We need the pressure line between the pump and the pressure block of a press brake. Both stand on the same steel tank lid.

Take the centre of the pump's port face as zero; this port faces the front. The block's port lies 248 mm to the left, 48 mm to the front and 173.3 mm lower, and faces right. Both ports carry cutting-ring fittings for 18 mm outside diameter. In each, the line's end seats 14 mm out from the port face, and the nut reaches to 30 mm. The pump is fitted first; the block then slides in from the left over the last 20 mm.

The line carries 36.5 L/min of mineral oil at 250 bar, and the relief valve opens at 275. Yearly quantity: 150.

Pump and block share one lid and do not move against each other, so a rigid steel tube will do. It is seamless, cold bent and zinc plated.

The fittings set 18 mm outside. With a 2.5 wall the bore is 13, and 36.5 L/min flows at 608,000 / 133 = 4,600 mm/s. At 275 bar the wall sees 27.5 x 15.5 / (2 x 2.5) = 85 MPa.

The ports face different ways at different heights, so the tube has two bends in two planes, of about 107 and 54 degrees. Both have a radius of 45, so one former makes them. Each corner lies 115 from its port face. After the sharper bend this still leaves about 24 mm of straight tube beyond the pump's nut, so the cutting ring grips round, unbent tube. The last leg points straight along the block's port, so the block can slide onto it.

The model, in CadQuery:

```python
"""Pump pipe. Seamless hydraulic tube from the pump to the pressure block, which both stand on the tank's lid.

Drawn where it lies in the press brake: x to the right, y to the back, z up. The centre of the pump's port face is at (-202, 526, 2430).
"""

import math
import cadquery as cq

VALVE_BLOCK = (140, 160, 80)
BLOCK_X = VALVE_BLOCK[0] / 2
MAIN_GALLERY = 50
TANK_TOP = 2190
LID_T = 15
GASKET_SQUEEZED = 1.7
LID_UNDER = TANK_TOP + GASKET_SQUEEZED
LID_TOP = LID_UNDER + LID_T
PUMP_SET = cq.Location(cq.Plane((75, 585, 2430), xDir=(0, -1, 0), normal=(-1, 0, 0)))  # the flange of the pump's motor, whose shaft points along this plane's own z
BELL_LONG = 177
PRESSURE_BLOCK = cq.Location((-520, 520, LID_TOP))
# Both ports face along their own x
MAIN_P = cq.Location((BLOCK_X, -42, MAIN_GALLERY))
PUMP_OUT = cq.Location((59, 0, BELL_LONG + 100))
PIPE_PORTS = [PUMP_SET * PUMP_OUT, PRESSURE_BLOCK * MAIN_P]
PUMP_PIPE_D, PUMP_PIPE_T, PUMP_PIPE_R = 18, 2.5, 45  # 4.6 m/s; 85 MPa in its wall at 275 bar
PIPE_SEAT = 14
PIPE_LEG = 115


def pump_pipe_corners():
    pump, manifold = PIPE_PORTS
    return [
        cq.Vector(*(port * cq.Location((out, 0, 0))).toTuple()[0])
        for port, out in ((pump, PIPE_SEAT), (pump, PIPE_LEG), (manifold, PIPE_LEG), (manifold, PIPE_SEAT))
    ]


corners = pump_pipe_corners()
ways = [(b - a).normalized() for a, b in zip(corners, corners[1:])]

edges = []
start = corners[0]
for corner, before, after in zip(corners[1:], ways, ways[1:]):
    back = PUMP_PIPE_R * math.tan(before.getAngle(after) / 2)
    bend = corner - before * back
    edges.append(cq.Edge.makeLine(start, bend))
    start = corner + after * back
    edges.append(cq.Edge.makeTangentArc(bend, before, start))
edges.append(cq.Edge.makeLine(start, corners[-1]))
path = cq.Wire.assembleEdges(edges)

result = (
    cq.Workplane(cq.Plane(corners[0], normal=ways[0]))
    .circle(PUMP_PIPE_D / 2)
    .circle(PUMP_PIPE_D / 2 - PUMP_PIPE_T)
    .sweep(path)
)
```
